- Keeps gear oil away from the cables that rise through the middle of a robot's turning base joint.
- Datum: the faced underside of the fixed base's ceiling, heights upward, on the joint's axis.
- Base: 108 mm bore from 0 to 32 mm. A 3 mm O-ring lies in a recess at its lower mouth. Four M6 threads on a 136 mm circle, open downward. No other screw heads within 130 mm of the axis.
- A gear with a 112 mm bore spins round the tube from 128 to 204 mm, at up to about 600 rpm.
- A lip seal for a 108 mm shaft sits in the rotating column from 204 to 216 mm. It turns at 20 rpm, both ways, in oil.
- The column's hole above the seal is 114 mm.
- Inside: nine cables and hoses, the thickest 14 mm, which take up part of a 370° turn by twisting. They need all the room they can get.
- Fitted from below, through the seal. 1,500 a year.

The tube stands still while the seal turns round it, so its outside is a seal track and its inside a cable duct. Its only loads are the cables' rubbing and the seal's drag, so a thin aluminium wall will do. A lip would wear soft aluminium, so it is hard anodised. Turning leaves a fine spiral, which would pump oil past the lip one way round, so the track from 204 to 216 mm must then be plunge-ground, to Ra 0.2 to 0.8 µm.

I turn it 107.85 mm outside. That slides into the 108 mm bore, suits the seal and leaves 2 mm to the spinning gear. A 100 mm bore leaves a wall of 3.9 mm and gives the cables almost all the width there is.

A flange 160 mm across and 8 mm thick closes on the O-ring and takes four screws from below. The tube is 240 mm long, so its end stands 16 mm above the seal. That end has a cone 8 mm long and 2.75 mm deep, because the tube is pushed blind through the lip and a square edge would cut it. For a 108 mm shaft the cone's tip should be under 103 mm across, or it can catch the lip and fold it. Mine is 102.35 mm; a cone only 1.4 mm deep would leave 105 mm, which is 2 mm too wide. The deeper cone leaves 1.2 mm of wall at the tip, less the bore's 0.5 mm chamfer, and the cone still starts 8 mm above the seal.

The model, in CadQuery:

```python
"""Cable tube. z = 0 is the underside of its flange, 8 mm below the brief's datum."""

import cadquery as cq

EDGE = 0.5  # chamfer of a turned edge
LIP_LEAD = (2.75, 8)  # depth and length of the cone that leads a 108 mm shaft into its seal

TUBE_D = 108
FLANGE_D, FLANGE_T = 160, 8
BORE_D, LENGTH = 100, 240

flange_r = FLANGE_D / 2
tube_r = (TUBE_D - 0.15) / 2  # hard anodised, for the lip of its seal
bore_r = BORE_D / 2

result = (
    cq.Workplane("XZ")
    .polyline([
        (flange_r - EDGE, 0),
        (flange_r, EDGE),
        (flange_r, FLANGE_T - EDGE),
        (flange_r - EDGE, FLANGE_T),
        (tube_r, FLANGE_T),
        (tube_r, LENGTH - LIP_LEAD[1]),
        (tube_r - LIP_LEAD[0], LENGTH),
        (bore_r + EDGE, LENGTH),
        (bore_r, LENGTH - EDGE),
        (bore_r, EDGE),
        (bore_r + EDGE, 0),
    ])
    .close()
    .revolve(360, (0, 0, 0), (0, 1, 0))
    .faces("<Z")
    .workplane(origin=(0, 0, 0))
    .polarArray(68, 45, 360, 4)
    .hole(6.6)
)
```
